- Floor of the cabinet in an indoor delivery robot. Datum: its top, at the robot's centre.
- On it lies a plastic compartment, 333 mm wide, y −196 to 197, with 7.5 kg inside.
- The compartment's back is screwed on at y 205, x ±90, z 19, with 3.5 mm screws from behind.
- A stiffening sheet lies behind that joint, its front face at y 207, with M4 screws at x ±60, z 19.
- Uprights stand on it, M5 from below at (±176,−94), (±177,−45) and (±177,160).
- Under it, 10 mm bars rest on posts with M8 screws at (±180,±118).
- A tray hangs from M4 studs at (±130,−150), (±130,0) and (±130,160).
- A cable bundle passes at (177,20) in a 24 mm bushing.
- In front stands the door frame. Its inside is at y −211.5, with 36.5 mm corners out to x ±176.5, and its side bars reach back to y −172.5. A 2 mm lead comes through it at x 156, z −2, and rises at (171,−178).
- Side covers leave x ±201, and the rear cover's corners a radius of 64 mm about (±140,175). 3,000 a year.

Uprights, bars and posts clamp this sheet between them, so the heavy loads pass straight through it. What it must do itself is locate them all and carry the compartment. 2 mm DC01 steel, laser cut and zinc plated, is enough.

The joint at the back needs a vertical face 19 mm up. A flange 220 mm wide, bent up from the same sheet, gives it: its front meets the compartment at y 205 and its back meets the stiffening sheet at 207. It has plain holes for the compartment's screws and pressed-in nuts for the M4 ones, because nobody can reach a loose nut behind the compartment.

Six windows of 70 x 90 mm take out about 0.6 kg. The compartment bridges them easily. The tray's studs are pressed into 4 mm holes.

The model, in FreeCAD:

```python
"""Cabinet floor. Here z counts from the ground, so the sheet's top, the brief's datum, lies at z = 282."""

import math

import FreeCAD as App
import Part
from FreeCAD import Vector

CY = 175
SHEET, BEND_R = 2, 2
FLOOR_TOP = 282
COLLAR_WELLS = [(x, y) for x in (-130, 130) for y in (-150, 0, 160)]
TRUNK = (177, 20)
TRUNK_D = 24
LINER_BOSS_X = 90
LINER_BOSS_Z = 19
BACK_FLANGE_Y = 205
POST_X = 180
POST_Y = 118
PORTS = [(176, -94), (177, -45)]
REAR_POST = (177, 160)
BRACE_SCREW_X = 60
CLEAR = {3: 3.4, 4: 4.5, 5: 5.5, 6: 6.6, 8: 9}
CLINCH_D = 5.4
SIDES = (-1, 1)


def grid(width, length, x=0, y=0):
    """The four corners of a hole pattern."""
    return [(x + i * width / 2, y + j * length / 2) for i in SIDES for j in SIDES]


def outline(points):
    """A polygon in XY; the third number rounds that corner."""
    corners = [Vector(x, y, 0) for x, y, r in points]
    ends, arcs = [], []
    for i, corner in enumerate(corners):
        radius = points[i][2]
        if not radius:
            ends.append((corner, corner))
            arcs.append(None)
            continue
        before = (corners[i - 1] - corner).normalize()
        after = (corners[(i + 1) % len(corners)] - corner).normalize()
        half = before.getAngle(after) / 2
        reach = radius / math.tan(half)
        start, end = corner + before * reach, corner + after * reach
        middle = corner + (before + after).normalize() * (radius / math.sin(half) - radius)
        ends.append((start, end))
        arcs.append(Part.Arc(start, middle, end).toShape())
    edges = []
    for i, arc in enumerate(arcs):
        if arc:
            edges.append(arc)
        edges.append(Part.LineSegment(ends[i][1], ends[(i + 1) % len(ends)][0]).toShape())
    return Part.Face(Part.Wire(edges))


def both_sides(points):
    """The right half of an outline, and its mirror image."""
    return [*points, *[(-p[0], *p[1:]) for p in reversed(points)]]


def oblong(width, height, radius, x, y):
    return outline([
        (x - width / 2, y - height / 2, radius),
        (x + width / 2, y - height / 2, radius),
        (x + width / 2, y + height / 2, radius),
        (x - width / 2, y + height / 2, radius),
    ])


def drill(shape, diameter, points, direction):
    """Holes through the sheet, from the points along the direction."""
    return shape.cut([Part.makeCylinder(diameter / 2, SHEET, p, direction) for p in points])


def upright_ports():
    return [(side * x, y) for side in SIDES for x, y in (*PORTS, REAR_POST)]


def back_flange():
    """The upstand to which a liner and the brace are screwed."""
    front, rear = BACK_FLANGE_Y, BACK_FLANGE_Y + SHEET
    top, bottom = FLOOR_TOP, FLOOR_TOP - SHEET
    start, end = front + SHEET / 2 - 10, FLOOR_TOP + LINER_BOSS_Z + 9
    section = outline([
        (start, bottom, 0),
        (rear, bottom, BEND_R + SHEET),
        (rear, end, 0),
        (front, end, 0),
        (front, top, BEND_R),
        (start, top, 0),
    ])
    # Stand the section up: its x runs along y, its y along z
    half_width = LINER_BOSS_X + 20
    section.Placement = App.Placement(Vector(-half_width, 0, 0), App.Rotation(Vector(1, 1, 1), 120))
    flange = section.extrude(Vector(2 * half_width, 0, 0))
    for diameter, x in ((4.3, LINER_BOSS_X), (CLINCH_D, BRACE_SCREW_X)):
        points = [Vector(side * x, BACK_FLANGE_Y, FLOOR_TOP + LINER_BOSS_Z) for side in SIDES]
        flange = drill(flange, diameter, points, Vector(0, 1, 0))
    return flange


bottom, back = FLOOR_TOP - SHEET, BACK_FLANGE_Y - BEND_R
sheet = outline(both_sides([(180, back, 5), (200.5, CY, 5), (200.5, -168, 3), (150, -168, 5), (150, -205, 5)]))
floor = sheet.translated(Vector(0, 0, bottom)).extrude(Vector(0, 0, SHEET))
floor = floor.fuse(back_flange()).removeSplitter()

for diameter, centres in (
    (CLEAR[5], upright_ports()),
    (CLEAR[8], grid(2 * POST_X, 2 * POST_Y)),
    (4, COLLAR_WELLS),
    (TRUNK_D, [TRUNK]),
):
    floor = drill(floor, diameter, [Vector(x, y, bottom) for x, y in centres], Vector(0, 0, 1))

windows = [
    oblong(70, 90, 10, x, y).translated(Vector(0, 0, bottom)).extrude(Vector(0, 0, SHEET))
    for x in (-50, 50) for y in (-120, 0, 120)
]
floor = floor.cut(windows)

result = floor.removeSplitter()
Part.show(result)
```
